Floor of a humanoid robot's torso; it turns with the waist drive below it.

- Datum: middle of the drive's output face, which is 58 mm across. A 32 mm pilot stands 4 mm above it, with cables coming up through its centre.
- On a 50 mm circle with eight places: a 4 mm dowel at the rear, nothing at the front, M4 screws in the other six.
- Two upright side plates, 6 mm thick, centred at x ±67 and 140 mm deep. Each has three M3 threads at y 0 and ±52, and 3 mm dowels at y ±26.
- Inertial sensor on top: two M3 screws at x ±15, 50 mm behind the datum.
- Rear cover: two M3 screws from behind at x ±40, 5 mm up, against a face 70 mm behind the datum.
- Cooling air must pass through.
- Loads: 157 N m of twist, 60 N m of tilt, and 900 N of pull when a fall is caught from above.
- Yearly need: 30.

Everything here bolts to a flat face or an edge, so the piece is a plate: 142 × 140 × 10 mm in 7075-T6, milled in two set-ups, with a third for the threads in its rear edge. The thickness gives the rear cover's M3 threads 3.5 mm of metal above and below.

The M4 heads are sunk from above and leave 3.8 mm under them. The M3 heads are sunk from below, so nothing stands out towards the waist.

Two slots, 18 × 104 mm, let air through and save about 100 g. They leave an 18 mm strip at front and rear to join the middle to the sides. Under 60 N m of tilt each of the four strips carries 60/0.122/2 = 246 N. Across an 18 mm slot that bends a strip by about 7 MPa, and the 900 N pull adds about as much, so the slots cost no useful strength.

Reamed dowel holes, not the small screws, set the side plates' position.

The model, in FreeCAD:

```python
"""Torso base. Heights are above the ground the robot stands on: the brief's datum lies at (0, 0, 1050), with z up and +y to the rear."""

import math
import FreeCAD as App
import Part
from FreeCAD import Vector

WAIST_Z = 1050
LEAD_IN = 0.3
PRESS = 0.02
CLEAR = {2: 2.4, 2.5: 2.9, 3: 3.4, 4: 4.5, 5: 5.5, 6: 6.6}  # ISO 273 medium
SINK = {2: 4.4, 2.5: 5, 3: 6, 4: 8, 5: 10}  # counterbores
PITCH = {2: 0.4, 2.5: 0.45, 3: 0.5, 4: 0.7, 5: 0.8, 6: 1}
MEDIUM = dict(pilot=32, plate_t=8, link_screws=(4, 10, 8, 50))
COVER_SCREW = (3, 10)
BASE_T = 10
SIDE_X = 64
SIDE_T = 6
SIDE_Y = 70
SIDE_BOLTS = (-52, 0, 52)
SIDE_DOWELS = (-26, 26)
FRAME_DOWEL = (3, 8)
IMU_Y = 50
IMU_BOLTS = (-15, 15)
BOSS_FLOOR = 3
POSTS = {"belly": [(x, WAIST_Z + BASE_T / 2, SIDE_Y) for x in (-40, 40)]}

UP = Vector(0, 0, 1)
DOWN = Vector(0, 0, -1)
FORWARD = Vector(0, -1, 0)


def oblong(x, y, radius):
    """A block as thick as the base, with rounded upright edges."""
    block = Part.makeBox(x[1] - x[0], y[1] - y[0], BASE_T, Vector(x[0], y[0], WAIST_Z))
    return block.makeFillet(radius, [e for e in block.Edges if e.BoundBox.ZLength > BASE_T / 2])


def circle_of(screws, turn=0):
    """The places of a ring of screws (thread, length, count, bolt circle)."""
    angles = [math.radians(turn + 360 * k / screws[2]) for k in range(screws[2])]
    return [Vector(screws[3] / 2 * math.cos(a), screws[3] / 2 * math.sin(a), 0) for a in angles]


def drill(places, way, d, depth, above=0):
    """Holes that run that way from the places."""
    return [Part.makeCylinder(d / 2, depth + above, p - way * above, way) for p in places]


def tap(places, way, d, reach):
    """Blind threads for screws that reach so far in: tapped two pitches further, and drilled two more."""
    full, core = reach + 2 * PITCH[d], d - PITCH[d]
    holes = []
    for p in places:
        thread = Part.makeCylinder(d / 2, full, p, way)
        bore = Part.makeCylinder(core / 2, 2 * PITCH[d], p + way * full, way)
        tip = Part.makeCone(core / 2, 0, 0.3 * core, p + way * (full + 2 * PITCH[d]), way)
        holes.append(thread.fuse(bore).fuse(tip))
    return holes


def lead_in(places, way, d):
    """Chamfers the mouths of holes that run that way from the places."""
    return [Part.makeCone(d / 2 + LEAD_IN, d / 2 - LEAD_IN, 2 * LEAD_IN, p, way) for p in places]


def ream(places, way, d, depth):
    """Holes for a dowel, bush or pilot."""
    return drill(places, way, d, depth) + lead_in(places, way, d)


def sink(places, way, d, depth, above=0):
    """Counterbored holes for cap screws, through a plate of that depth."""
    return drill(places, way, CLEAR[d], depth) + drill(places, way, SINK[d], d + 0.2, above)


def link_places(m):
    """The output's holes: first the dowel's, at +y, then the screws'; the place at -y is left to the cable."""
    return [p for k, p in enumerate(circle_of(m["link_screws"], 90)) if 2 * k != m["link_screws"][2]]


def link_holes(m, place, depth):
    """Pilot, dowel and screw holes in a plate that lies on an output face at that place."""
    dowel, *screws = link_places(m)
    thread, plate_t = m["link_screws"][0], m["plate_t"]
    holes = ream([place], UP, m["pilot"], depth)
    holes += ream([place + dowel], UP, thread + PRESS, depth)
    holes += sink([place + UP * plate_t + p for p in screws], DOWN, thread, plate_t, depth - plate_t)
    return holes


def cover_holes(key):
    """The threads for a cover's screws."""
    return tap([Vector(x, y, z) for x, z, y in POSTS[key]], FORWARD, COVER_SCREW[0], COVER_SCREW[1] - BOSS_FLOOR)


SIDE_MIDDLE, SIDE_OUT = SIDE_X + SIDE_T / 2, SIDE_X + SIDE_T
BASE_BOLTS = [Vector(s * SIDE_MIDDLE, y, WAIST_Z) for s in (1, -1) for y in SIDE_BOLTS]
BASE_PINS = [Vector(s * SIDE_MIDDLE, y, WAIST_Z + BASE_T) for s in (1, -1) for y in SIDE_DOWELS]

piece = oblong((-SIDE_OUT - 1, SIDE_OUT + 1), (-SIDE_Y, SIDE_Y), 3)
holes = link_holes(MEDIUM, Vector(0, 0, WAIST_Z), BASE_T)
holes += sink(BASE_BOLTS, UP, 3, BASE_T)
holes += ream(BASE_PINS, DOWN, FRAME_DOWEL[0] + PRESS, BASE_T)
holes += [oblong((s * 47 - 9, s * 47 + 9), (-52, 52), 8) for s in (-1, 1)]  # air and lightness
holes += drill([Vector(x, IMU_Y, WAIST_Z + BASE_T) for x in IMU_BOLTS], DOWN, 3, BASE_T)
holes += cover_holes("belly")
for hole in holes:
    piece = piece.cut(hole)

result = piece.removeSplitter()
Part.show(result)
```
